Back panel of a floor-standing control enclosure, 596 mm wide and 311 mm high. Positions are from the middle of the lower edge, seen from outside.

- The side walls stand 2 mm inside the enclosure's width and have M4 nuts 16 mm in from the back, 33 and 283 mm up.
- A 120 mm fan at (−125, 103) has four M4 screws on a 105 mm square.
- A separate switch plate, 160 × 170 mm, is screwed on at (200, 100) by four M4 on 140 × 150 mm. Its isolator at (235, 148) has a nut behind it and, inside the enclosure, a clipped-on contact block of 60 × 70 mm for mains and battery. Its earth stud is at (160, 138), and its air slots cover about 85 × 80 mm round (186, 63).
- M16 cable glands go at (−215, 38), (−255, 38) and (−255, 78).
- The panel needs its own earth point.
- Indoors; three a year.

Three panels a year with many openings suit laser cutting, where a hole costs almost nothing. The wall is 2 mm DC01 sheet, powder coated, with the coat masked round the earth stud.

Both sides are folded forward by 26 mm. The flanges stiffen the panel and lap over the side walls, so the M4 screws go in from outside through 4.5 mm holes.

The fan gets a 114 mm opening. Behind the switch plate the wall is cut away only where something passes: 70 mm round the isolator's nut, 24 mm for the plate's stud, and a 90 × 86 mm window for air. The metal between them keeps the plate backed. Four 5.4 mm holes hold pressed-in M4 nuts, so the plate's screws are undone from outside. The isolator's contact block does not pass the 70 mm hole: before the plate comes off, the block is unclipped inside and the plate's earth lead taken off. First switch the isolator off; left on, the batteries take over when the plug is pulled, and the platform can move. Then pull the mains plug and the battery fuse, as the block's supply side is live even when it is switched off.

The gland holes are cut to 16.5 mm. The coat takes about 0.15 mm of that, which leaves an M16 thread about 0.35 mm of play. Holes of 16 mm, the thread's own size, would end up about 0.15 mm too tight, and the glands would not go in freely.

The model, in OpenSCAD:

```openscad
// Rear wall.
//
// Z counts from the floor, 12 mm below the wall's lower edge. The sizes give X as seen from outside; the solid's own X runs the other way.

$fn = 192;

CLEAR_M4 = 4.5;  // clearance hole
CLINCH_M4 = 5.4;  // hole for a self-clinching nut
SIDES = [1, -1];
PLATE_T = 12;
SHEET = 2;
BOX_W = 596;
BOX_TOP = 325;
BOX_LAP = 26;
BOX_SCREW_INSET = 16;
BOX_SCREW_Z = [45, 295];
FAN_SIZE = 120;
FAN_HOLES = 105;
REAR_FAN = [-125, 115];
SWITCH_PLATE = [160, 170];
SWITCH_PLATE_AT = [200, 112];
ISOLATOR_AT = [235, 160];
VENT_AT = [186, 75];
VENT_WINDOW = [90, 86];
VENT_RADIUS = 3;
GLAND_HOLE = 16.5;  // an M16 thread passes freely after coating
REAR_GLANDS = [[-215, 50], [-255, 50], [-255, 90]];
REAR_EARTH = [0, 200];
SWITCH_EARTH = [160, 150];

LID_Z = BOX_TOP - SHEET;
BEND_RADIUS = 1.5 * SHEET;  // inside the bend
EPS = 0.01;

// The four corners of a rectangle about a point.
function grid(across, along, at = [0, 0]) =
    [for (a = SIDES, b = SIDES) at + [a * across / 2, b * along / 2]];

SWITCH_SCREWS = grid(SWITCH_PLATE[0] - 20, SWITCH_PLATE[1] - 20, SWITCH_PLATE_AT);

// Round holes of one diameter.
module holes(places, d) {
    for (place = places)
        translate(place) circle(d = d);
}

module fan_holes(at) {
    holes([at], FAN_SIZE - 6);
    holes(grid(FAN_HOLES, FAN_HOLES, at), CLEAR_M4);
}

module rounded_rectangle(size, r) {
    offset(r = r) square([size[0] - 2 * r, size[1] - 2 * r], center = true);
}

// A block with its two back corners rounded, open end at y = -depth.
module bend_outline(width, back, depth, r) {
    hull() {
        for (side = SIDES)
            translate([side * (width / 2 - r), back - r]) circle(r);
        translate([-width / 2, -depth]) square([width, 1]);
    }
}

// The edge of the bent sheet.
module bent_edge() {
    difference() {
        bend_outline(BOX_W, 0, BOX_LAP, BEND_RADIUS + SHEET);
        bend_outline(BOX_W - 2 * SHEET, -SHEET, BOX_LAP + EPS, BEND_RADIUS);
    }
}

// Its outer face lies on y = 0 and looks toward +Y.
module end_wall() {
    difference() {
        translate([0, 0, PLATE_T])
            linear_extrude(LID_Z - PLATE_T) bent_edge();
        for (z = BOX_SCREW_Z)
            translate([0, -BOX_SCREW_INSET, z])
                rotate([0, 90, 0])
                    cylinder(d = CLEAR_M4, h = BOX_W + 2 * EPS, center = true);
    }
}

// All openings in the rear face, as seen from outside.
module openings() {
    fan_holes(REAR_FAN);
    holes(SWITCH_SCREWS, CLINCH_M4);
    holes([ISOLATOR_AT], 70);
    holes([REAR_EARTH], 5);
    holes([SWITCH_EARTH], 24);
    holes(REAR_GLANDS, GLAND_HOLE);
    translate(VENT_AT) rounded_rectangle(VENT_WINDOW, VENT_RADIUS);
}

difference() {
    end_wall();
    translate([0, EPS, 0])
        rotate([90, 0, 0])
            linear_extrude(SHEET + 2 * EPS)
                mirror([1, 0]) openings();
}
```
